A tractor's steering column hinges in a fork so that riders can set its lean. We need the piece on the column that lets it be clamped at any angle from upright to 30 degrees aft, and that stops it at both ends.

Datum is the hinge axis, with the column upright. The column is a steel tube, 40 mm deep and 30 mm wide, centred on the axis, so its aft face is 20 mm behind it. An 8 mm clamping bolt is fixed in the fork 66 mm from the axis, 62 degrees below level on the aft side. The fork's cheeks are 32 mm apart, and spacers 16 mm across on the bolt fill what room is left beside your piece.

A hand lever pulls the bolt to 3.5 kN. The clamp has to hold 80 N m. Outdoors, 200 a year.

Seen from the column, the bolt travels along a 30 degree arc of 66 mm radius. So the piece is a flat plate with a curved slot, laser-cut from 4 mm S235 and welded to the tube's aft face along a 59 mm edge. With the column upright, the spacers come within 66 × cos 62° − 8 − 20 = 3 mm of the tube, where a usual fillet would hold them off the plate. So the fillets leave out the stretch from 48 to 68 mm below the axis.

Being squeezed from both sides, it has two friction faces: 2 × 0.2 × 3.5 kN × 66 mm = 92 N m, above the 80 asked. The friction of 0.2 on painted steel is worth a test.

The slot is 8.4 mm wide for the 8 mm bolt. Its arc is shortened by 0.2 mm at each end to make up for that play, so the bolt meets the ends exactly at 0 and 30 degrees, and no separate stops are needed. The outer edge is an arc of 78 mm radius, which leaves 7.8 mm of metal outside the slot. At least 5.5 mm remains everywhere else.

With the column upright, the plate's free aft corner stands nearly 30 mm out of the fork, toward the rider's knees and hands. Left plain, it would be a sharp point of 82 degrees. So it is rounded to 8 mm radius, which stays clear of the spacers, and the edges are deburred after cutting.

CAD program (CadQuery, mm):

```python
"""Quadrant. The slot's ends stop the column upright and at its full lean.

Drawn lying flat: the origin is on the hinge axis, which runs along z; x points aft and y up.
"""

import math
import cadquery as cq

sin = lambda a: math.sin(math.radians(a))
cos = lambda a: math.cos(math.radians(a))
COLUMN_SWING = 30
COLUMN_DEEP = 40
QUADRANT_T, QUADRANT_R, QUADRANT_FROM, QUADRANT_SLOT = 4, 66, 28, 8.4
CORNER_R = 8  # the free aft corner, which stands out toward the rider


def polar(r, angle, centre=(0, 0)):
    return centre[0] + r * cos(angle), centre[1] + r * sin(angle)


QUADRANT_OUT = QUADRANT_R + 12
QUADRANT_ENDS = (QUADRANT_FROM - 90, QUADRANT_FROM + COLUMN_SWING - 90)

back, last = COLUMN_DEEP / 2, QUADRANT_ENDS[1] + 10
foot = (back, -math.sqrt(QUADRANT_OUT**2 - back**2))
middle = sum(QUADRANT_ENDS) / 2
quadrant = (
    cq.Workplane("XY")
    .moveTo(*foot)
    .threePointArc(polar(QUADRANT_OUT, middle), polar(QUADRANT_OUT, last))
    .lineTo(back, -16)
    .close()
    .extrude(QUADRANT_T)
    .edges("|Z")
    .edges(">X")
    .fillet(CORNER_R)
)

over = math.degrees((QUADRANT_SLOT - 8) / 2 / QUADRANT_R)
start, end = QUADRANT_ENDS[0] + over, QUADRANT_ENDS[1] - over
slot_r = QUADRANT_SLOT / 2
inner, outer = QUADRANT_R - slot_r, QUADRANT_R + slot_r
slot = (
    cq.Workplane("XY")
    .moveTo(*polar(inner, start))
    .threePointArc(polar(inner, middle), polar(inner, end))
    .threePointArc(polar(slot_r, end + 90, polar(QUADRANT_R, end)), polar(outer, end))
    .threePointArc(polar(outer, middle), polar(outer, start))
    .threePointArc(polar(slot_r, start - 90, polar(QUADRANT_R, start)), polar(inner, start))
    .close()
    .extrude(QUADRANT_T)
)

result = quadrant.cut(slot)
```
